The outer side of our 1/14 excavator's crawler frames should show small bolted inspection covers, as full-size frames do. They open nothing.

Each cover sits on a flat stainless wall, in the middle of a window in a raised sheet 1 mm thick. There are two windows a side, 27 x 17 mm and 29 x 20 mm, both with 4 mm corners. One cover should suit both and stand slightly proud of the sheet. It gets painted with the frame and is hit by sand and small stones. Four go on a machine, 240 a year.

The smaller window sets the size. A plate of 23 x 14 mm leaves 2 mm at its ends and 1.5 mm above and below, and 3 mm all round in the larger window. So one piece serves both, and a clear shadow line stays after painting.

I cut it from 1.5 mm stainless 304, the same metal as the wall behind, so it can be welded on and stones won't knock it off. It stands 0.5 mm proud of the 1 mm sheet. The corners have a radius of 2.5 mm to go with the window's.

Four 1.5 mm holes near the corners suggest the bolts. They keep 2.25 mm of metal to the edges. The laser cuts them with the outline, so they need no second operation.

The part in CadQuery (millimetres):

```python
"""Frame hatch."""

import cadquery as cq

hatch = (
    cq.Workplane("XZ")
    .box(23, 14, 1.5)
    .edges("|Y")
    .fillet(2.5)
)

hatch = hatch.cut(
    cq.Workplane("XZ")
    .rarray(17, 8, 2, 2)
    .circle(1.5 / 2)
    .extrude(1.5, both=True)
)

result = hatch
```
